- Carries a screw jack's load; a turning nut feeds it 150 mm without letting it rotate.
- Datum: the shoulder face that meets the load plate; upwards is positive.
- Nut: Tr40x7, right hand, bronze, 60 mm long. Guide bushes have 40 mm bores.
- Load plate: M27x2 through a 34 mm boss below the datum. Two opposed M8 set screws press at -10 mm.
- Anti-rotation keys: two, opposed, 7.9 mm wide, fronts 10.8 mm from the axis. They cover 90 to 131 mm retracted and 240 to 281 mm extended.
- Tail: a stop collar held by an M16x35 countersunk screw, which enters 24 mm. It must meet the key bush's top at full extension.
- Loads: 50 kN either way, 200 N·m between nut and keys.
- Greased, dusty below; 300 a year.

I start with length: the collar must land on the key bush at 281 mm, so the threaded body ends there. It is turned and threaded from C45 bar with tailstock support.

Two slots 8 mm wide, with floors 10.5 mm from the axis, take the keys. They begin at 84 mm and reach full width at 88 mm, 2 mm before the keys' lowest position. Their floors stay 2.5 mm clear of the M16 thread in the tail, which is tapped 28 mm deep.

The M27x2 foot is 33 mm long, so it stays 1 mm inside the plate. Its 24 mm thread relief is the smallest section: 50,000 / 452 = 111 N/mm² in tension. Two flats, 24.2 mm across, give the set screws a seat. They line up with the slots, so both are milled to the seated plate's position.

The body's ends have 4 mm chamfers. These go just below the 32 mm thread root, so the thread runs out without a feather edge and the shoulder stays a full ring.

The part in build123d (millimetres):

```python
"""Lifting screw. The trapezoidal thread runs from z = 0 up; key slots and flats lie on +x and -x, timed to the seated load plate."""

from math import radians, tan
from build123d import *

STROKE = 150
EXTENDED = 2
Z_BASE = 50
Z_WORM = 105
Z_RIM = 155
TR_D, TR_LEAD, TR_ANGLE = 40, 7, 30
SCREW_D, SCREW_ROOT_D, SCREW_ROOT_W = TR_D - 0.2, 32, 2.4
M16_STEEL = (16, 2, 28, 35)
COVER_T = 12
COVER_SHIM_T = 1
Z_COVER = Z_RIM + COVER_SHIM_T + COVER_T
BUSH_FLANGE_T = 14
KEY_BUSH_L = 41
KEY_BUSH_SUNK = 1
SLOT_W = 8
SLOT_FLOOR = 10.5
Z_KEY_BUSH = Z_COVER - KEY_BUSH_SUNK
BOSS_H = Z_BASE - BUSH_FLANGE_T - EXTENDED
FOOT_D = 27
FOOT_L = 33
FOOT_RELIEF_D = 24
FOOT_RELIEF = 4
FOOT_CHAMFER = 1.5
FLATS_L = 15
SCREW_L = Z_KEY_BUSH + STROKE - EXTENDED - BOSS_H
SCREW_CHAMFER, FLATS_W = 4, FOOT_RELIEF_D + 0.2  # the chamfers go below the thread's root
SCREW_PHASE = (Z_WORM - BOSS_H + TR_LEAD / 2) % TR_LEAD
SLOT_START = Z_KEY_BUSH - KEY_BUSH_L - BOSS_H - SLOT_W / 2 - EXTENDED - 2
ON_FLOOR = (Align.CENTER, Align.CENTER, Align.MIN)


def turned(outline):
    """A solid of revolution about z from (diameter, z) corners."""
    with BuildPart() as body:
        with BuildSketch(Plane.XZ):
            with BuildLine():
                Polyline([(d / 2, z) for d, z in outline], close=True)
            make_face()
        revolve(axis=Axis.Z)
    return body.part


def tapped_hole(thread, pitch, thread_depth, drill_depth):
    """What drill and tap take away under z = 0."""
    core = thread - pitch
    return turned([(0, 0), (thread, 0), (thread, -thread_depth), (core, -thread_depth), (core, -drill_depth), (0, -drill_depth - 0.18 * core)])


def thread_groove(root_d, mouth_d, root_width, angle, lead):
    """One right-hand turn of a trapezoidal groove that starts on +x at z = 0."""
    mouth_width = root_width + abs(mouth_d - root_d) * tan(radians(angle / 2))
    with BuildPart() as groove:
        with BuildLine() as path:
            Helix(lead, lead, root_d / 2)
        with BuildSketch(Plane.XZ):
            with BuildLine():
                Polyline((root_d / 2, -root_width / 2), (mouth_d / 2, -mouth_width / 2),
                         (mouth_d / 2, mouth_width / 2), (root_d / 2, root_width / 2), close=True)
            make_face()
        sweep(path=path.line, is_frenet=True)
    return groove.part


with BuildPart() as screw:
    Cylinder(SCREW_D / 2, SCREW_L, align=ON_FLOOR, rotation=(0, 0, 90))
    chamfer(screw.edges().filter_by(GeomType.CIRCLE), SCREW_CHAMFER)
    groove = thread_groove(SCREW_ROOT_D, SCREW_D + 1, SCREW_ROOT_W, TR_ANGLE, TR_LEAD)
    for turn in range(-2, int(SCREW_L / TR_LEAD) + 1):
        with Locations((0, 0, SCREW_PHASE + turn * TR_LEAD)):
            add(groove, mode=Mode.SUBTRACT)
    add(turned([(0, -FOOT_L), (FOOT_D - 2 * FOOT_CHAMFER, -FOOT_L), (FOOT_D, FOOT_CHAMFER - FOOT_L),
                (FOOT_D, -FOOT_RELIEF), (FOOT_RELIEF_D, -FOOT_RELIEF), (FOOT_RELIEF_D, 0), (0, 0)]))
    for side in (1, -1):
        with BuildSketch(Plane.YZ.offset(side * SLOT_FLOOR)):
            with Locations((0, SCREW_L)):
                SlotOverall(2 * (SCREW_L - SLOT_START), SLOT_W, rotation=90)
        with BuildSketch(Plane.YZ.offset(side * FLATS_W / 2)):
            Rectangle(FOOT_D, FLATS_L, align=(Align.CENTER, Align.MAX))
        extrude(amount=side * TR_D / 2, mode=Mode.SUBTRACT)
    with Locations((0, 0, SCREW_L)):
        add(tapped_hole(*M16_STEEL), mode=Mode.SUBTRACT)

result = screw.part
```
